In a robot's wrist a pair of angular-contact bearings, 25 × 47 × 12 mm each, carries a bevel pinion shaft whose teeth push outward with up to 650 N, and this part keeps the pair in its housing. The bearings stand 0.3 mm proud of an aluminium boss 63 mm across, with inner rings 33 mm across that turn. A gear hub 32 mm across turns above them on the same axis, widening 10 mm above the bearings, and a fixed ring with a 64 mm bore surrounds the boss; everything runs in oil, and 400 wrists are built a year.

Only the outer rings may be held. A flat ring with a 41 mm bore covers the outermost 3 mm of the 47 mm bearing, clears the turning inner ring by 4 mm all round and lets the 32 mm gear hub pass. Its outside follows the 63 mm boss and stays inside the 64 mm ring.

Six M4 screws on a 55 mm circle fit between the bearing and the boss's edge. As the bearings stand 0.3 mm proud, the screws pull the plate onto them and not onto the boss, so the rings are clamped even if the bore is slightly too deep.

The plate is 3 mm thick. As it stands clear of the boss, the pull of the screws bends it, and more than the shaft does: at their usual 3 N m six M4 screws pull with over 20 kN, which would make the plate yield and dish it onto the boss. So they are tightened to only 0.2 N m, with thread locker. That gives 0.2 N m / (0.2 × 4 mm) = 250 N each and 1500 N in all, over twice the 650 N. At 5.5 mm from screw circle to ring this puts 1500 × 5.5 / 2π = 1313 N mm on the ring's section, which is 6.5 × 3 mm across a screw hole, and bends it with about 135 MPa. Plain mild steel yields at 140 MPa or more, so it is just enough at this torque. With the 4 mm screw heads it takes 7 of the 10 mm above the bearings. A flat part like this is laser-cut, and its holes are drilled.

CAD program (build123d, mm):

```python
"""Cross shaft retainer."""

import math
from collections import namedtuple
from build123d import *

LEAD = 0.5
CLEAR = {3: 3.4, 4: 4.5, 5: 5.5, 6: 6.6, 8: 9, 10: 11, 12: 13.5, 16: 18}
RAMP, RAMP_ANGLE = 1.2, 30  # lead-in of a bore that an O-ring enters; the ring stands 0.65 over the bore
CENTRE = ((0, 0),)


def polar(r, angle, about=(0, 0)):
    return about[0] + r * math.cos(math.radians(angle)), about[1] + r * math.sin(math.radians(angle))


def circle_of(pcd, count, start=0):
    return [polar(pcd / 2, start + 360 * k / count) for k in range(count)]


def pinned(pcd, start=0):
    """Ten screws and two dowels on one circle; the dowels are not opposite, so the joint fits one way only."""
    spots = circle_of(pcd, 12, start)
    return spots[1:5] + spots[6:], [spots[0], spots[5]]


def face(way, x=0, y=0, z=0):
    """A face that looks along way. Its own axes are x y on +z, x z on -y, y z on +x; the opposite faces flip the second."""
    normal = [(1 if way[0] == "+" else -1) * (way[1] == a) for a in "xyz"]
    return Plane((x, y, z), (0, 1, 0) if way[1] == "x" else (1, 0, 0), tuple(normal))


J5_OUTER_BOLTS, (J5_INNER_BOLTS, J5_DOWELS), CROSS_SCREWS = circle_of(124, 12, 15), pinned(77), circle_of(55, 6, 15)


def bends_of(points, closed=False):
    """For each corner (u, v, radius): where its arc starts, its centre, where it ends, and the angle turned to the left."""
    out, spots = [], [Vector(p[0], p[1]) for p in points]
    for k, p in enumerate(points):
        if len(p) < 3 or not closed and k in (0, len(points) - 1):
            out.append((spots[k], None, spots[k], 0))
            continue
        a, b = (spots[k] - spots[k - 1]).normalized(), (spots[(k + 1) % len(spots)] - spots[k]).normalized()
        turn = math.atan2(a.cross(b).Z, a.dot(b))
        back = p[2] * math.tan(abs(turn) / 2)
        out.append((spots[k] - a * back, spots[k] - a * back + Vector(-a.Y, a.X) * math.copysign(p[2], turn), spots[k] + b * back, turn))
    return out


def filled(edges):
    area = Face(Wire(edges))
    return Sketch([area if area.normal_at().Z > 0 else -area])


def outline(points):
    """A sketch through corners (u, v), rounded where they are (u, v, radius)."""
    stops, edges = bends_of(points, closed=True), []
    for k, (start, centre, end, angle) in enumerate(stops):
        if angle:
            edges.append(Edge.make_three_point_arc(start, centre + (start + end - centre * 2).normalized() * points[k][2], end))
        edges.append(Edge.make_line(end, stops[(k + 1) % len(stops)][0]))
    return filled(edges)


def discs(d, spots=CENTRE):
    with BuildSketch() as sketch:
        with Locations(*spots):
            Circle(d / 2)
    return sketch.sketch


def prism(plane, sketch, amount, mode=Mode.ADD, taper=0):
    return extrude(plane * sketch, amount, dir=plane.z_dir, taper=taper, mode=mode)


def spun(plane, points, mode=Mode.ADD):
    """Revolves corners (radius, height) about the plane's normal."""
    return revolve(plane * (Plane.XZ * outline(points)), Axis(plane.origin, plane.z_dir), mode=mode)


Cut = namedtuple("Cut", "kind name face spots d depth shape over pitch", defaults=(None, 0, 0))


def drilled(name, on, d, depth, spots=CENTRE):
    return Cut("drill", name, on, spots, d, depth)


def pilot_hole(cut):
    """The diameter and full depth of the drill that makes or starts a hole."""
    if cut.kind == "tap":
        return round(cut.d - cut.pitch + 0.001, 1), cut.depth + 3 * cut.pitch
    return (cut.d - 0.2, cut.depth + 2) if cut.kind == "ream" else (cut.d, cut.depth)


def cutter(cut):
    r, low = cut.d / 2, -cut.depth
    with BuildPart() as tool:
        if cut.shape:
            prism(Plane.XY.offset(low), cut.shape, cut.depth + cut.over)
        elif cut.kind == "recess":
            spun(Plane.XY, [(0, cut.over), (r, cut.over), (r, low), (0, low)])
        elif cut.kind == "sink":
            spun(Plane.XY, [(0, 0), (r, 0), (0, low)])
        elif cut.kind in ("seat", "lead"):
            spun(Plane.XY, [(0, 0), (r + LEAD, 0), (r, -LEAD), (r, low), (0, low)])
        elif cut.kind in ("ring seat", "ramp"):
            spun(Plane.XY, [(0, 0), (r + RAMP, 0), (r, -RAMP / math.tan(math.radians(RAMP_ANGLE))), (r, low), (0, low)])
        elif cut.kind == "spigot":
            spun(Plane.XY, [(r - LEAD, 0), (cut.over / 2, 0), (cut.over / 2, low), (r, low), (r, -LEAD)])
        else:
            d, deep = pilot_hole(cut)
            step = [] if cut.kind == "drill" else [(r, low), (d / 2, low)]
            spun(Plane.XY, [(0, 0), (r, 0), *step, (d / 2, -deep), (0, -deep - d / 2 * math.tan(math.radians(20)))])
    return tool.part


def machine(cuts):
    add([cut.face * Pos(*spot) * tool for cut, tool in zip(cuts, map(cutter, cuts)) for spot in cut.spots], mode=Mode.SUBTRACT)


CROSS_RETAINER_T = 3
CROSS_RETAINER_CUTS = [drilled("screws", face("+z", z=CROSS_RETAINER_T), CLEAR[4], CROSS_RETAINER_T + 0.5, CROSS_SCREWS)]

with BuildPart() as part:
    prism(Plane.XY, discs(63) - discs(41), CROSS_RETAINER_T)
    machine(CROSS_RETAINER_CUTS)

result = part.part
```
